Please design the lid plate of a 4 L bioreactor, 300 a year. Datum: centre of its top face.

- Vessel: 160 mm bore, flat glass rim, 160 x 3.5 O-ring, 233 mm locating recess.
- Six M8 screws, 215 mm circle from 30°, kept captive by 6.4 mm waists, 24 long.
- Centre: sealed 30.1 mm spigot from below; 39 mm housing above, its 2 mm pin 3 proud at radius 17.3, 90°.
- Eight fittings from below: 11.4 mm O-ring spigots 4.2 long, then 11 mm stems with flats 10.1 apart, facing x. Radius 69: 40, 60, 120, 140, 200, 220°. Radius 39: 200, 340°.
- Radius 66, sealing 9.5 deep: M26 x 1 with 18.8 mm noses at 90, 250, 312°; PG13.5 for 12 mm probes at 10, 170, 281°.
- Handles: M5 countersunk screws from below, x ±112.5, y ±50.

Loads: 0.5 bar, 20 kg lifted, 121 °C steam.

The plate sees culture, steam and detergent, so it is 316L, turned from a laser-cut blank, then drilled, milled and electropolished.

The ports set the thickness. Sealing floors 9.5 mm down leave 1.5 mm below them in an 11 mm plate. The boss is 232 mm across to enter the recess. Outside it a 5 mm rim runs to 260 mm and carries the handles.

The lid groove is 4.3 x 2.1 mm, 9.0 mm² for a cord of 9.6 mm². The O-ring therefore always stands proud and keeps steel off the glass.

Each small port is an 11.5 mm bore, 4.5 deep, where the O-ring seals. Above it a keyhole with flats 10.2 apart stops the fitting turning. Its corners have a 2.1 mm radius, which an end mill can leave.

The PG13.5 thread runs out into a 20.8 mm relief, so a probe threaded to its shoulder still reaches the floor. The M8 holes are tapped right through; the screws' waists slide in them and their threads cannot fall back out.

The model, in CadQuery:

```python
"""Headplate."""

from math import cos, radians, sin
import cadquery as cq

EDGE = 0.5
PLATE_D, PLATE_T, RIM_T, BOSS_D = 260, 11, 5, 232
LID_GROOVE_D, LID_GROOVE_W = 169, 4.3
LID_GROOVE_DEPTH = 2.1  # the groove cannot take the whole cord, so the steel stays off the glass
CENTRE_HOLE, SMALL_HOLE, SMALL_HOLE_DEPTH = 30.2, 11.5, 4.5  # the bores in which O-rings seal
KEYHOLE_D, KEYHOLE_FLATS, KEYHOLE_CORNER = 11.3, 10.2, 2.1  # above a small port's bore; keeps its insert from turning
PORT_R, PORT_DEPTH, TAP_LEAD = 66, 9.5, 1.5  # the lead is in pitches
LARGE_PORT = (26, 1, 25, 19)  # M26 x 1, its core, the bore below
PROBE_PORT = (20.4, 1.41, 19, 12.4)  # PG13.5 to DIN 40430, for 12 mm electrodes
PROBE_RELIEF_D, PROBE_RELIEF_H = 20.8, 3.5  # the thread runs out into it, so that a probe screws down to the floor
LARGE_AT, PROBE_AT = (250, 312, 90), (281, 10, 170)
SMALL_R, SPARGER_AT, LONG_AT, SHORT_AT, GLAND_AT = 69, 120, (60, 140), 200, (220, 40)
BLIND_R, BLIND_AT = 39, (200, 340)
BOLT_R, BOLT_AT = 107.5, range(30, 360, 60)
BOLT_THREAD = (8, 1.25)
HANDLE_X = 112.5
HANDLE_SPAN = 100
HANDLE_SINK = 11.2
HANDLE_CLEAR = 5.5
DOWEL_PROUD = 3
DOWEL_HOLE = 2.3
DOWEL_R = 17.3
DOWEL_AT = 90


def polar(radius, angle):
    return radius * cos(radians(angle)), radius * sin(radians(angle))


def rims(body, diameter):
    """The circular edges of that diameter, lowest first."""
    circles = body.edges("%CIRCLE").vals()
    return sorted((e for e in circles if abs(2 * e.radius() - diameter) < 1e-6), key=lambda e: e.Center().z)


def keyhole():
    flats = cq.Workplane("XY").rect(KEYHOLE_FLATS, 2 * KEYHOLE_D).extrude(-PLATE_T)
    hole = cq.Workplane("XY").circle(KEYHOLE_D / 2).extrude(-PLATE_T).intersect(flats)
    return hole.edges("|Z").fillet(KEYHOLE_CORNER).val()


def tapped_depth(port):
    return PORT_DEPTH - TAP_LEAD * port[1]


def thread_depth(port):
    return PORT_DEPTH - PROBE_RELIEF_H if port == PROBE_PORT else tapped_depth(port)


BOLTS = [polar(BOLT_R, a) for a in BOLT_AT]
PORTS = {port: [polar(PORT_R, a) for a in angles] for port, angles in ((LARGE_PORT, LARGE_AT), (PROBE_PORT, PROBE_AT))}
SMALL_PORTS = [polar(SMALL_R, a) for a in (SPARGER_AT, *LONG_AT, SHORT_AT, *GLAND_AT)] + [polar(BLIND_R, a) for a in BLIND_AT]
HANDLE_FEET = [(x * HANDLE_X, y * HANDLE_SPAN / 2) for x in (1, -1) for y in (1, -1)]
DOWEL = polar(DOWEL_R, DOWEL_AT)

plate = (
    cq.Workplane("XY")
    .circle(PLATE_D / 2).extrude(-RIM_T)
    .union(cq.Workplane("XY").circle(BOSS_D / 2).extrude(-PLATE_T))
    .pushPoints([(0, 0)]).hole(CENTRE_HOLE)
)

small_bores = (
    cq.Workplane("XY", origin=(0, 0, -PLATE_T))
    .pushPoints(SMALL_PORTS).circle(SMALL_HOLE / 2).extrude(SMALL_HOLE_DEPTH)
)
key = keyhole()
plate = plate.cut(small_bores).pushPoints(SMALL_PORTS).eachpoint(lambda loc: key.moved(loc), combine="cut")

for port, places in PORTS.items():
    thread, _, core, bore = port
    plate = (
        plate.pushPoints(places).cboreHole(bore, core, PORT_DEPTH)
        .pushPoints(places).hole(thread, thread_depth(port))
    )
probe_reliefs = (
    cq.Workplane("XY", origin=(0, 0, -PORT_DEPTH))
    .pushPoints(PORTS[PROBE_PORT]).circle(PROBE_RELIEF_D / 2).extrude(PROBE_RELIEF_H)
)
plate = plate.cut(probe_reliefs).pushPoints(BOLTS).hole(BOLT_THREAD[0])

mouths = [rim for port, places in PORTS.items() for d in (port[0], port[3]) for rim in rims(plate, d)[-len(places):]]
plate = plate.newObject([
    *rims(plate, PLATE_D), rims(plate, BOSS_D)[0], rims(plate, CENTRE_HOLE)[0], *rims(plate, SMALL_HOLE)[:len(SMALL_PORTS)],
    *rims(plate, BOLT_THREAD[0]), *mouths,
]).chamfer(EDGE)

plate = plate.pushPoints([DOWEL]).hole(DOWEL_HOLE, DOWEL_PROUD + EDGE)

rim_underside = cq.Workplane(cq.Plane(origin=(0, 0, -RIM_T), xDir=(1, 0, 0), normal=(0, 0, -1)))
plate = plate.copyWorkplane(rim_underside).pushPoints(HANDLE_FEET).cskHole(HANDLE_CLEAR, HANDLE_SINK, 90)

lid_groove = (
    cq.Workplane("XY", origin=(0, 0, -PLATE_T))
    .circle((LID_GROOVE_D + LID_GROOVE_W) / 2)
    .circle((LID_GROOVE_D - LID_GROOVE_W) / 2)
    .extrude(LID_GROOVE_DEPTH)
)
result = plate.cut(lid_groove)
```
